We need a guide for the upper end of a telescoping leg's inner tube. It keeps that tube central while it slides and ends its travel both ways.

Measure from the inner tube's top end, z up. The inner tube is 18 mm outside with a 0.8 mm wall, and has a 3.1 mm cross hole at z -13. The outer tube's bore is 23.4 mm, polished stainless steel.

Drawn out, the part lands on a plastic ring, 19.8 to 22.7 mm in diameter; its landing face must be at z -23. Pushed in, it meets a rivet tail 4.6 mm thick that reaches from the outer tube's wall to 7.2 mm from the axis. Either stop may see 100 N, when somebody leans on an unlocked leg or pulls it out hard.

It runs dry, with dew and some grit. Three go in each tripod, 90,000 a year.

Sliding dry on polished steel points to acetal, moulded as a cap that goes over the tube's end. Its outside is 23 mm at the bottom, 0.4 mm less than the bore, and tapers slightly for draft.

The cap's 2 mm roof lies on the tube's end. When the leg is pushed in, the rivet tail meets this roof, and the load passes straight into the steel. The hole in the roof is 12 mm across, so the tail, which reaches to 7.2 mm from the axis, cannot miss it.

Pulled the other way, the load goes through a 3 x 22 mm pin. It reaches about 1.8 mm into the wall on each side, so 100 N bears on 3 × 3.7 mm, some 9 MPa. The pin is shorter than the cap is wide and the outer tube keeps it in, so it needs no head or glue. The gate sits on a small flat, below the sliding surface.

CAD program (FreeCAD, mm):

```python
"""Guide plug. Here z is measured from the leg's hinge, z up: the inner tube's top end, the brief's zero, lies at LOWER_TOP = -555."""

import math

import FreeCAD as App
import Part
from FreeCAD import Vector

UPPER_D = 25
UPPER_END = -604
PLUG_L = 25
PLUG_PIN = 3
SLEEVE_L = 26
PLUG_END = UPPER_END + SLEEVE_L
PLUG_PIN_Z, LOWER_TOP = PLUG_END + 10, PLUG_END + PLUG_L - 2


def gate_flat(x, z, height):
    """A flat on a round piece, so that the gate's scar lies below its fit."""
    lean = height * math.tan(math.radians(0.6))
    profile = Part.makePolygon([
        Vector(x, -9, z),
        Vector(x + 2, -9, z),
        Vector(x + 2, -9, z + height),
        Vector(x - lean, -9, z + height),
        Vector(x, -9, z),
    ])
    return Part.Face(profile).extrude(Vector(0, 18, 0))


def make_guide_plug():
    profile = Part.makePolygon([
        Vector(9.25, 0, PLUG_END),
        Vector(11.5, 0, PLUG_END),
        Vector(11.28, 0, LOWER_TOP + 2),
        Vector(6, 0, LOWER_TOP + 2),
        Vector(6, 0, LOWER_TOP),
        Vector(9.04, 0, LOWER_TOP),
        Vector(9.25, 0, PLUG_END),
    ])
    plug = Part.Face(profile).revolve(Vector(0, 0, 0), Vector(0, 0, 1), 360)
    top_circles = [
        e for e in plug.Edges
        if isinstance(e.Curve, Part.Circle) and abs(e.Curve.Center.z - (LOWER_TOP + 2)) < 1e-4
    ]
    plug = plug.makeFillet(0.8, [max(top_circles, key=lambda e: e.Curve.Radius)])
    pin_hole = Part.makeCylinder(
        (PLUG_PIN + 0.1) / 2, 2 * UPPER_D, Vector(0, -UPPER_D, PLUG_PIN_Z), Vector(0, 1, 0)
    )
    return plug.cut(pin_hole).cut(gate_flat(11.2, PLUG_END, PLUG_L))


result = make_guide_plug()
Part.show(result)
```
